- The screw-head half of a split fitting that holds a drone's skid to the foot of a landing leg.
- Datum: the crossing of the two axes; x along the skid, y up the leg. The fitting splits in that plane.
- Skid: 16 mm tube, running through.
- Leg: 18 mm tube at 88.8 degrees to x, its end 11 mm above the datum.
- Opposite half: M3 threads at (13.7, 13.9), (-13.1, 13.9), (-12.8, 27.3) and (14.0, 26.7), for M3 x 10 screws.
- In a tail-first landing the skid presses 680 N into one leg and pulls 430 N away from the other.
- 1,600 a year, for use in mud, stones and spray.

Pull is the hard case: 430 N tries to draw the leg out, and only friction resists it. I therefore carry the leg's groove up to 32 mm, for 21 mm of grip, and use all four screws. The lower pair sits in the crotches and presses on both tubes. The upper pair stands beside the leg alone, so it still grips if the skid is slightly over size. The total grip must be proved by test.

The 680 N push needs no friction, because the leg's end stands on a ledge in the groove.

The half is die-cast in A380. Its grooves and ears all open toward the split, so the die needs no slides. The skid's barrel is 30 mm long and 23 mm across, which leaves 3.5 mm of wall where stones strike. The ears have 3.4 mm clearance holes, and the casting ends 0.4 mm short of the split plane, so that the screws load the tubes first.

CAD program (OpenSCAD, mm):

```openscad
// Skid tee cap.

$fn = 96;

SIDES = [1, -1];
CLEAR_3 = 3.4;  // ISO 273 medium
LEG_D = 18;
SKID_D = 16;
LEG_RAKE = 1.2;

// the tees are split in halves
FITTING_WALL = 2;
EAR_D = 7.6;
EAR_H = 5;
EAR_TAPER = 3;
TEE_SCREW_OFF = 2.4;
TEE_GAP = 0.8;

run = SKID_D;
run_od = 23;
run_l = 30;
branch = LEG_D;
angle = 90 - LEG_RAKE;
seat = 11;
reach = 32;
collar = 27;

eps = 0.01;

function spun(a, x, y) = [x * cos(a) - y * sin(a), x * sin(a) + y * cos(a)];

// Each ear's root and its screw: one in each crotch, which grips both tubes, and a pair on the branch's collar.
ear_y = run_od / 2 + TEE_SCREW_OFF;
ear_off = branch / 2 + FITTING_WALL + TEE_SCREW_OFF;
tee_ears = concat(
    [for (j = SIDES)
        let (x = ear_y / tan(angle) + j * ear_off / sin(angle))
        [[x * 0.7, ear_y * 0.7], [x, ear_y]]],
    [for (j = SIDES)
        [spun(angle, collar, j * ear_off * 0.7), spun(angle, collar, j * ear_off)]]
);

// Revolves a profile of (radius, x) about X.
module turn_x(profile) {
    rotate([0, 90, 0])
        rotate_extrude()
            polygon(profile);
}

// A tube's socket along X, with its lead-in and its stop.
module socket_core() {
    turn_x([
        [0, 0],
        [branch / 2 - 2.3, 0],
        [branch / 2 - 2, seat - 2 / tan(59)],
        [branch / 2, seat],
        [branch / 2, reach - 0.5],
        [branch / 2 + 0.5, reach],
        [branch / 2 + 0.5, reach + 1],
        [0, reach + 1]
    ]);
}

module tee_grooves() {
    r = run / 2;
    end = run_l / 2;
    turn_x([
        [0, end + 8],
        [r + 0.5, end + 8],
        [r + 0.5, end],
        [r, end - 0.5],
        [r, 0.5 - end],
        [r + 0.5, -end],
        [r + 0.5, -end - 8],
        [0, -end - 8]
    ]);
    rotate([0, 0, angle])
        socket_core();
}

// A drafted slot, centred on the ear's root, with the screw at its outer end.
module ear(root, screw) {
    hull()
        for (p = [2 * root - screw, screw])
            translate(p)
                cylinder(h = EAR_H, r1 = EAR_D / 2, r2 = EAR_D / 2 - EAR_H * tan(EAR_TAPER));
}

// The upper half of a split tee, as it is cast.
module tee_shell() {
    end = run_l / 2;
    r = run_od / 2;
    b = branch / 2 + FITTING_WALL;
    difference() {
        union() {
            turn_x([
                [0, end],
                [run / 2 + 0.5, end],
                [r, end - 0.7],
                [r, 0.7 - end],
                [run / 2 + 0.5, -end],
                [0, -end]
            ]);
            rotate([0, 0, angle])
                turn_x([
                    [0, 0],
                    [b, 0],
                    [b, reach - 0.5],
                    [branch / 2 + 0.5, reach],
                    [0, reach]
                ]);
            for (e = tee_ears)
                ear(e[0], e[1]);
        }
        tee_grooves();
        translate([-50, -50, -20])
            cube([100, 100, 20 + TEE_GAP / 2]);
    }
}

module tee(screw_d) {
    difference() {
        tee_shell();
        for (e = tee_ears)
            translate([e[1][0], e[1][1], -eps])
                cylinder(h = EAR_H + 0.1 + eps, d = screw_d);
    }
}

tee(CLEAR_3);
```
